Two of these posts stand behind the door hinges of a robot's cabin and tie its floor to its top plate.
- Datum: the lower end, on the post's axis. The plates are 526 mm apart, with 6.6 mm holes on the axis.
- Sideways, toward the cargo room, a plastic liner lies 8.2 mm from the axis. A shelf stud behind it is held by an M5 screw at height 260.5.
- A hinge bracket bears on the door side, 8 mm from the axis. Its two M4 threads, at heights 285 and 301, are reached from behind with screws 20 long.
- Loads: a quarter of a 10 kg shelf load, and 10 N m about the vertical when someone pushes an open door.
- The same post must serve left and right. 4,000 a year.

The bracket sits 8 mm from the axis and the liner 8.2, so a 16 mm square bar fills the place and gives each a flat face. Solid 6063 leaves 5 mm of metal beside an M6 thread at each end. A tube would need inserts there.

The end threads are 16 deep and tie the post to both plates. The stud's hole is tapped M5 right through, so the post works on either side. The two bracket holes are plain 4.5 mm: a 20 mm screw passes the 16 mm post and leaves 4 mm for the bracket's thread.

There is nothing else to form. The bar is sawn to 526 and drilled and tapped in a jig that holds the three cross holes to the lower end. Corners are rounded by 1 mm.

The model, in OpenSCAD:

```openscad
// Front post.

$fn = 96;

DOOR_Z = 558;
CLEAR_M4 = 4.5;
PLATE_T = 3;
FLOOR_Z = 292;
FLOOR_FACE = FLOOR_Z + PLATE_T;
TOP_Z = 2 * DOOR_Z - FLOOR_FACE;
POST = 16;
POST_R = 1;
HINGE_SCREW_ZS = [580, 596];
STUD_Z = 555.5;

POST_L = TOP_Z - FLOOR_FACE;
POST_THREAD = 16;
eps = 0.01;

// A threaded hole up from z = 0, with its tap drill running on below the thread.
module end_hole() {
    translate([0, 0, -eps]) {
        cylinder(d = 6, h = POST_THREAD + eps);
        cylinder(d = 5, h = POST_THREAD + 4 + eps);
    }
}

difference() {
    linear_extrude(POST_L)
        offset(r = POST_R)
            square(POST - 2 * POST_R, center = true);

    end_hole();
    translate([0, 0, POST_L])
        mirror([0, 0, 1])
            end_hole();

    // holes of 5 are tapped M5
    translate([0, 0, STUD_Z - FLOOR_FACE])
        rotate([0, 90, 0])
            cylinder(d = 5, h = 2 * POST, center = true);

    for (z = HINGE_SCREW_ZS)
        translate([0, 0, z - FLOOR_FACE])
            rotate([90, 0, 0])
                cylinder(d = CLEAR_M4, h = 2 * POST, center = true);
}
```
